Top cover of a rover's deck. x is from the middle, y from the front edge, in mm; all screws are M3.
- Covers x ±181 to y 335.5, then narrows at 18° a side to y 456.
- Frame screws: x ±172.7 at y 24.5, 47.5, 68.5, 94.5, 285.5, 313.5; (±167, 352), (±154, 391.9), (±141, 431.9); x ±30, ±88, ±152 at y 20.5; x ±50, ±105 at y 442.5.
- A slit, 1.6 x 52, lies over each side rail of the frame, at (±167.6, 55.5).
- Solar panel on top: screws (±121, 90.5), (±121, 286.5), with no access below.
- Its leads rise near (0, 57.5) through a holder screwed at x ±33, y 45.5 and 69.5.
- Antennas stand at (±164, 232.5), screws 31 before and behind at x ±157. They need metal round them as a ground plane. Each has a ground tab that is pressed on bare metal under the cover, at x ±153 to ±159, y 222.5 to 242.5.
- Stop button, 30 across, at (0, 350.5), with finger room; switch at (-70, 350.5). Their holder's screws: x -95 and 31, y 322.5 and 378.5.
- 150 N from a hand. Four a year.

The antennas need a metal plane and the top has no shape to hold, so a flat sheet does the job. I laser-cut it from 2.28 mm 5052 and anodise it, with two patches masked on its underside, where the antennas' ground tabs press, because the anodised layer insulates.

Under 150 N in the middle, a plain plate of this thickness held at its edges, 345 mm apart, bends 0.014 x 150 x 345² / 76 000 = 3.3 mm. That is acceptable for a cover, and to be tested with the openings cut.

The stop's opening is 62 mm, which leaves 16 mm round the head for fingers to twist it free; the switch gets 40 mm. A 54 x 24 mm window passes the panel's leads. At each antenna the edge is notched 22 mm deep and 44 long, so the blade stands clear of metal.

All 40 screw holes are 3.6 mm, to suit a frame made of folded parts. The panel's four are 4.2 mm, for clinch nuts, because nobody reaches below once the lid is on.

CAD program (CadQuery, mm):

```python
"""Lid. y = 0 lies 238.5 behind the front edge, +x is the rover's left, and z = 0 is the underside."""

import math
import cadquery as cq

SKIN = 2.28
BAR = 12
CLEAR = {2.5: 2.7, 3: 3.6, 4: 4.5, 5: 5.5}  # screw clearance holes; M3 is of the coarse series, for folded and printed pieces
CLINCH_HOLE = 4.2
NOSE_Y = -238.5
WAIST_Y = 97
TAIL_Y = 217.5
DECK_HALF, QUARTER_ANGLE = 181, 18
RAIL_X = DECK_HALF - SKIN - BAR / 2
QUARTER_MIDDLE = 62
QUARTER_UPRIGHT = (-42, 0, 42)
LID_SIDE_Y, LID_NOSE_X, LID_NOSE_Y, LID_TAIL_X, LID_TAIL_Y = (-214, -191, -170, -144, 47, 75), (30, 88, 152), -218, (50, 105), 204
LID_CAP_Y, LID_SLIT, LID_SLIT_AT = LID_SIDE_Y[3:], (1.6, 52), (167.6, -183)  # where the screws have tall heads; a slit over each top rail
PANEL_Y = -50
PANEL_POSTS = (121, 98)
FLEX_Y = -181
FLEX_WINDOW = (54, 24)
FLEX_SCREWS = (33, 12)
ANTENNA_Y = -6
ANTENNA_NOTCH = (159, 44)
ANTENNA_SCREWS = (157, 31)
CONTROL_Y, CONTROLS = 112, {"stop": (0, 62, 17, 16.2), "switch": (-70, 40, 25, 12.2)}  # openings behind the solar panel: x, diameter; the last two are the depth and hole of the holder's wells, not cut here
WELL_SCREWS = (63, 28)
WELL_MIDDLE = (-32, CONTROL_Y)


def polar(r, degrees):
    return r * math.cos(math.radians(degrees)), r * math.sin(math.radians(degrees))


def corners(half, middle=(0, 0)):
    return [(middle[0] + a * half[0], middle[1] + b * half[1]) for a in (-1, 1) for b in (-1, 1)]


def both(points):
    """The points and their mirror images in x."""
    return [(s * x, y) for s in (1, -1) for x, y in points]


def mirrored(half):
    """A closed outline from its half at +x."""
    return half + [(-x, y) for x, y in reversed(half)]


def on_quarter(along, inward):
    """A point in plan on the left rear quarter: from the middle of its rail, and in from its outer face."""
    dy, dx = polar(1, QUARTER_ANGLE)
    return DECK_HALF - (QUARTER_MIDDLE + along) * dx - inward * dy, WAIST_Y + (QUARTER_MIDDLE + along) * dy - inward * dx


QUARTER_SCREWS = [on_quarter(s, SKIN + BAR / 2) for s in QUARTER_UPRIGHT]
LID_NOSE_SCREWS, LID_TAIL_SCREWS = both([(x, LID_NOSE_Y) for x in LID_NOSE_X]), both([(x, LID_TAIL_Y) for x in LID_TAIL_X])
LID_CAP_SCREWS = both([(RAIL_X, y) for y in LID_CAP_Y])
LID_SCREWS = both([(RAIL_X, y) for y in LID_SIDE_Y if y not in LID_CAP_Y] + QUARTER_SCREWS) + LID_NOSE_SCREWS + LID_TAIL_SCREWS
PANEL_SCREWS = corners(PANEL_POSTS, (0, PANEL_Y))
LID_FITTING_SCREWS = corners(FLEX_SCREWS, (0, FLEX_Y)) + corners(ANTENNA_SCREWS, (0, ANTENNA_Y))
CONTROL_SCREWS = corners(WELL_SCREWS, WELL_MIDDLE)

nose, waist = (DECK_HALF, NOSE_Y), (DECK_HALF, WAIST_Y)
tail = (DECK_HALF - (TAIL_Y - WAIST_Y) * math.tan(math.radians(QUARTER_ANGLE)), TAIL_Y)
x, y0, y1 = ANTENNA_NOTCH[0], ANTENNA_Y - ANTENNA_NOTCH[1] / 2, ANTENNA_Y + ANTENNA_NOTCH[1] / 2

# the corners at the nose, the tail and the bottoms of the notches are rounded
lid = (
    cq.Workplane("XY")
    .polyline(mirrored([nose, (DECK_HALF, y0), (x, y0), (x, y1), (DECK_HALF, y1), waist, tail]))
    .close()
    .extrude(SKIN)
    .edges("|Z")
    .filter(lambda e: abs(e.Center().x) < DECK_HALF - 1 or e.Center().y < NOSE_Y + 1)
    .fillet(1)
)

window = cq.Workplane("XY").center(0, FLEX_Y).rect(*FLEX_WINDOW).extrude(SKIN).edges("|Z").fillet(2)
slits = cq.Workplane("XY").pushPoints(both([LID_SLIT_AT])).slot2D(*LID_SLIT[::-1], 90).extrude(SKIN)
lid = lid.cut(window).cut(slits)

top = lid.faces(">Z").workplane(origin=(0, 0, 0))
for x, d, _, _ in CONTROLS.values():
    top = top.pushPoints([(x, CONTROL_Y)]).hole(d)

result = (
    top.pushPoints(LID_SCREWS + LID_CAP_SCREWS + LID_FITTING_SCREWS + CONTROL_SCREWS)
    .hole(CLEAR[3])
    .pushPoints(PANEL_SCREWS)
    .hole(CLINCH_HOLE)
)
```
